Two of these a year hold about 6 kg of electrical units, upside down, in a box 326 x 468 mm inside. From its middle (x, y in mm), 5 mm fixing screws pass at (±151, ±210), and grommets with 38 mm flanges bring leads in at (-19, 18) and (83, -78). Units fix with M4 screws:

- rails at x -103, y ±212; x -19, y -215, -11, 49 and 59; x 48, y -214 and -118
- inverter at x 83, y -29 and 223
- frequency drive at x -19, y 83 and 223

A circuit board on M3 pillars with 6 mm studs sits at (101 ± 20, -170 ± 30), and an M5 earth screw at (40, -80). Behind both, 2 mm is free. All must be removable from one side on a moving machine.

Everything is fixed from one side, so the plate itself has to hold the threads; nuts behind it could not be reached. That sets the thickness: 5 mm gives an M4 thread seven turns. The M4 screws are tightened to only 1.2 N m and the M5 to 2, with thread locker against vibration.

I use 5052-H32 sheet, laser-cut to 318 x 460 mm, which leaves 4 mm to the box wall all round for the folded corners and for fitting. The outline, four 5.5 mm fixing holes and two lead openings are cut in one pass. The openings are 40 mm, so they pass over the 38 mm grommet flanges and the leads stay clear of the plate's cut edges. But the cut ends of two rails reach 6 and 4 mm over the opening at (-19, 18), close to the leads. So before the box is wired, a heat-shrink sleeve 40 mm long is shrunk onto each of those leads. With 10 mm of it behind the plate, in the grommet, it passes the plate's 5 mm and the rails' 7.5 and reaches 17.5 mm beyond them.

The threads are then drilled and tapped right through: twelve M4, four M3 and one M5.

The plate is anodised black. The layer insulates, so it is taken off under the earth lug.

The model, in FreeCAD:

```python
"""Panel. The units' side is drawn upward, at z = 5; in the machine it faces down."""

import FreeCAD as App
import Part
from FreeCAD import Vector

SIDES = (-1, 1)
CLEAR = {3: 3.4, 4: 4.5, 5: 5.5, 6: 6.6, 8: 9}


def grid(xs, ys):
    return [(x, y) for x in xs for y in ys]


BOX = (330, 472, 120)
BOX_SCREWS = grid((-151, 151), (-210, 210))
PANEL_EARTH = (40, -80)
PANEL_INSET, PANEL_T, PANEL_WAY = 6, 5, 40
CONTROL_ROW, SWITCH_ROW, TERMINAL_ROW, POWER_ROW = -103, -19, 48, 83
DIN_RAILS = {"Controller rail": (CONTROL_ROW, 0, 454), "Switchgear rail": (SWITCH_ROW, -113, 234), "Breaker rail": (SWITCH_ROW, 54, 40), "Terminal rail": (TERMINAL_ROW, -166, 126)}  # x, y, length
INVERTER_AT, INVERTER = (POWER_ROW, 97), (120, 240, 70)
DRIVE_AT, DRIVE = (SWITCH_ROW, 153), (72, 128, 96)
BOARD_AT = (101, -170)
BOARD_SCREWS = grid((-20, 20), (-30, 30))
LEAD_WAYS = [(SWITCH_ROW, 18), (POWER_ROW, -78)]  # the openings over the two grommets; two rails reach over the first, so its leads are sleeved


def cut_outs(d, spots):
    return [Part.makeCylinder(d / 2, PANEL_T, Vector(x, y, 0)) for x, y in spots]


def pair(at, spacing):
    return [(at[0], at[1] + s * spacing / 2) for s in SIDES]


def din_screws(length):
    return pair((0, 0), length - 30)


def moved(spots, at):
    return [(x + at[0], y + at[1]) for x, y in spots]


def unit_feet(size):
    return pair((0, 0), size[1] + 12)


# tapped through, at the thread's nominal diameter
PANEL_BORES = [
    *cut_outs(4, [spot for x, y, length in DIN_RAILS.values() for spot in moved(din_screws(length), (x, y))]),
    *cut_outs(4, moved(unit_feet(INVERTER), INVERTER_AT) + moved(unit_feet(DRIVE), DRIVE_AT)),
    *cut_outs(3, moved(BOARD_SCREWS, BOARD_AT)),
    *cut_outs(5, [PANEL_EARTH])]


def panel_blank():
    width, height = BOX[0] - 2 * PANEL_INSET, BOX[1] - 2 * PANEL_INSET
    plate = Part.makeBox(width, height, PANEL_T, Vector(-width / 2, -height / 2, 0))
    corners = [e for e in plate.Edges if e.BoundBox.ZLength > PANEL_T / 2]
    plate = plate.makeFillet(4, corners)
    return plate.cut(cut_outs(CLEAR[5], BOX_SCREWS) + cut_outs(PANEL_WAY, LEAD_WAYS))


result = panel_blank().cut(PANEL_BORES)
Part.show(result)
```
